A fixed block splits the chamber of a small pneumatic actuator in two, and this seal goes all round the block to keep air at up to 6.5 bar on its own side. The space to close is 12 mm long, between two flat end walls, and 11 high, from a turning 10 mm hub to a 32 mm bore; the groove round the block is 2.5 wide with its floor 1.85 from each of the four walls. The seal is greased and pushed in lengthwise with the block, 1,000 times a year.

A closed frame has no ends to leak, and it holds itself in the groove. It is pressed in nitrile rubber, 12.3 × 11.3 mm outside at its free size. The inside is 8.1 × 7.1 against groove floors of 8.3 × 7.3, so it is stretched on by 0.1 a side and stays there while the block goes in.

The section is 2.1 high and 2.2 wide. In 1.85 of space that is 12 % squeeze, enough for the three still sides and moderate for the fourth, where the hub turns. All edges are bevelled by 0.8. This leaves a land 0.6 wide on the walls, and the tool parts at the edge of it to keep flash off. The four outer corners are cut by 0.25 to lead in.

CAD program (FreeCAD, mm):

```python
"""Divider seal. A closed frame at its free size, lying flat: x along the shaft."""

import FreeCAD as App
import Part
from FreeCAD import Vector

BORE_D, HUB_D, CHAMBER_L = 32, 10, 12
GLAND_DEPTH = 1.85
SEAL_H, SEAL_W, SEAL_BEVEL = 2.1, 2.2, 0.8
SQUEEZE = SEAL_H - GLAND_DEPTH  # 12 %
SEAL_CORNER = 0.25  # leads each seal into the bore and onto the hub; squeezed, it still fills the chamber's corner
SEAL_GRIP = 0.1
SEAL_LONG = CHAMBER_L + 2 * (SQUEEZE - SEAL_GRIP)
DIVIDER_SEAL_HIGH = (BORE_D - HUB_D) / 2 + 2 * (SQUEEZE - SEAL_GRIP)


def centred_box(length, width, height):
    return Part.makeBox(length, width, height, Vector(-length / 2, -width / 2, -height / 2))


seal = centred_box(SEAL_LONG, DIVIDER_SEAL_HIGH, SEAL_W).cut(
    centred_box(SEAL_LONG - 2 * SEAL_H, DIVIDER_SEAL_HIGH - 2 * SEAL_H, 2 * SEAL_W)
)
seal = seal.Solids[0]
rims = [e for e in seal.Edges if abs(abs(e.CenterOfMass.z) - SEAL_W / 2) < 1e-6]
seal = seal.makeChamfer(SEAL_BEVEL, rims)

corners = []
for x in (-SEAL_LONG / 2, SEAL_LONG / 2):
    for y in (-DIVIDER_SEAL_HIGH / 2, DIVIDER_SEAL_HIGH / 2):
        diamond = Part.makePolygon([
            Vector(x + SEAL_CORNER, y, -SEAL_W),
            Vector(x, y + SEAL_CORNER, -SEAL_W),
            Vector(x - SEAL_CORNER, y, -SEAL_W),
            Vector(x, y - SEAL_CORNER, -SEAL_W),
            Vector(x + SEAL_CORNER, y, -SEAL_W),
        ])
        corners.append(Part.Face(diamond).extrude(Vector(0, 0, 2 * SEAL_W)))
seal = seal.cut(corners)

result = seal
Part.show(result)
```
